A small gearmotor raises and lowers a mower's cutting unit. This gear sits on its upright shaft and drives a larger wheel. Heights count from the wheel's underside.

- Wheel: acetal, 43 teeth, module 1, 20° pressure angle, 6 mm wide, its axis 30 mm away.
- Shaft: 4 mm with one flat, 3.5 mm across it, reaching from −2 to +4 mm.
- Two screw heads, 8.5 mm from the shaft's axis, come up to −2.6 mm.
- 0.05 N m at 300 rpm, both ways, for some seconds at a time, in a dry housing.
- It must not creep up off the shaft; nothing above holds it.
- 30,000 a year.

A 30 mm centre distance with 43 teeth leaves 17 for the pinion, which is also about the fewest that a 20° tooth allows without undercut. The tooth force is 0.05 / 0.0085 = 6 N, so plastic is ample. I choose nylon, since it wears better against acetal than acetal does against itself.

The D-shaped bore is 0.06 mm under the shaft's size and presses on. To keep it there I add a flange 20 mm wide under the teeth. It reaches 2.5 mm under the wheel's teeth, so the wheel itself stops the pinion from climbing. The flange lies between −0.5 and −2 mm, clear of the wheel and of the screw heads.

A ring-shaped recess from above leaves walls of just under 2 mm round the bore and under the teeth. Even walls shrink evenly, and the teeth stay round. The gear is moulded ready to use.

CAD program (CadQuery, mm):

```python
"""Lift pinion."""

import math
import cadquery as cq


def polar(radius, degrees, centre=(0, 0)):
    return centre[0] + radius * math.cos(math.radians(degrees)), centre[1] + radius * math.sin(math.radians(degrees))


GEAR_MODULE = 1
PINION_TEETH = 17
GEAR_FACE = 6
PINION_FLANGE = (10, 2)


def tan(degrees):
    return math.tan(math.radians(degrees))


def profile(corners):
    """A sketch to revolve about z, from corners (r, z)."""
    return cq.Workplane("XZ").polyline(corners).close()


def gear_outline(teeth, backlash=0.15, z=0):
    """Involute teeth at 20 degrees; the first points along +x."""
    pitch = GEAR_MODULE * teeth / 2
    base, root, tip = pitch * math.cos(math.radians(20)), pitch - 1.25 * GEAR_MODULE, pitch + GEAR_MODULE

    def roll(r):
        a = math.acos(base / max(r, base))
        return math.degrees(math.tan(a) - a)

    def half(r):
        return 90 / teeth - math.degrees(backlash / 2 / pitch) + roll(pitch) - roll(r)

    wheel = cq.Workplane("XY", origin=(0, 0, z))
    for k in range(teeth):
        up, down = ([polar(r, 360 * k / teeth + way * half(r)) for r in (root, pitch, tip)] for way in (-1, 1))
        wheel = wheel.lineTo(*up[0]) if k else wheel.moveTo(*up[0])
        wheel = wheel.threePointArc(up[1], up[2]).lineTo(*down[2]).threePointArc(down[1], down[0])
    return wheel.close()


def pinion_bore(play, z=0):
    radius, flat = 2 + play, 1.5 + play
    y = math.sqrt(radius**2 - flat**2)
    return cq.Workplane("XY", origin=(0, 0, z)).moveTo(flat, y).threePointArc((-radius, 0), (flat, -y)).close()


def make_lift_pinion():
    flange, drop = PINION_FLANGE
    teeth = gear_outline(PINION_TEETH, z=-0.5).extrude(GEAR_FACE + 0.5)
    rim = profile([(0, -drop), (flange - (drop - 0.5) * tan(1), -drop), (flange, -0.5), (0, -0.5)]).revolve(360, (0, 0), (0, 1))
    groove = profile([(3.8, 0.5), (5.3, 0.5), (5.5, GEAR_FACE), (3.6, GEAR_FACE)]).revolve(360, (0, 0), (0, 1))
    bore = pinion_bore(-0.03, z=-drop).extrude(GEAR_FACE + drop)
    return teeth.union(rim).cut(groove).cut(bore)


result = make_lift_pinion()
```
